Three swinging hammers of 0.33 kg each, and 0.41 kg of spacer sleeves, all bored 25 mm, are strung on a rod that lies parallel to a crusher's axis and 215 mm from it; the rotor turns at 1,941 rpm, and the hammers' centres of mass then fly at 250 mm. Measured back from the disc's rear face, the rod's front end sits in a 24.2 mm socket 18 mm deep, its rear end passes a 24.2 mm hole in a ring from 195 to 207 mm, a keeper plate from 207 to 212 mm reaches to 7.5 mm from the rod's axis on the side of the rotor's centre, and the casing's wall passes at 231 mm. Users pull the rod out rearward with hand tools to change hammers, in a dusty shed; with four in a machine, 1,200 are needed a year.

Strength decides the material. The hammers pull with 3 x 0.33 x 0.25 x 203² = 10.2 kN. The sleeves and the rod's own 0.69 kg between disc and ring add 1.10 x 0.215 x 203² = 9.7 kN. Taken as an even load, 20 kN x 195 mm / 8 = 0.49 kN m, or 360 MPa in a 24 mm rod. S355 would have nothing left, so the rod is 42CrMo4, hardened and tempered.

The rod is 238 mm long. It stops 1 mm short of the socket's floor and 10 mm short of the casing's wall. The keeper's notch, 5.4 mm wide and 5 mm deep, lies behind the ring, outside the span that the hammers bend. It faces the rotor's centre, away from the side on which the rod bears.

Ends and notch are machined before hardening. The rod is then straightened and ground centreless, so that it slides through the 24.2 mm holes. Chamfers of 1.5 mm help it find them.

CAD program (FreeCAD, mm):

```python
"""Hammer rod, along z, which points to the rear. z = 0 lies 97 mm behind the disc's rear face; the rotor's centre is toward -x."""

import FreeCAD as App
import Part
from FreeCAD import Vector

PIN_CHAMFER = 1.5
DISC_T = 25
DISC_Y = -122
DISC_BACK = DISC_Y + DISC_T
RING_T = 12
RING_Y = 98
ROD_D = 24
ROD_SOCKET = 18
ROD_Y1 = 124
KEEPER_T = 5
KEEPER_NOTCH = 4.5
ROD_Y0, NOTCH_Y, NOTCH_W, NOTCH_R = DISC_BACK - ROD_SOCKET + 1, RING_Y + RING_T + KEEPER_T / 2, KEEPER_T + 0.4, 0.5


def round_pin(d, length):
    pin = Part.makeCylinder(d / 2, length)
    rims = [e for e in pin.Edges if isinstance(e.Curve, Part.Circle)]
    return pin.makeChamfer(PIN_CHAMFER, rims)


rod = round_pin(ROD_D, ROD_Y1 - ROD_Y0).translated(Vector(0, 0, ROD_Y0))

# the keeper's notch
notch_l = 2 * (KEEPER_NOTCH + NOTCH_R)
notch = Part.makeBox(notch_l, ROD_D, NOTCH_W,
                     Vector(-ROD_D / 2 - notch_l / 2, -ROD_D / 2, NOTCH_Y - NOTCH_W / 2))
notch = notch.makeFillet(NOTCH_R, [e for e in notch.Edges if e.BoundBox.YLength > ROD_D / 2])

result = rod.cut(notch)
Part.show(result)
```
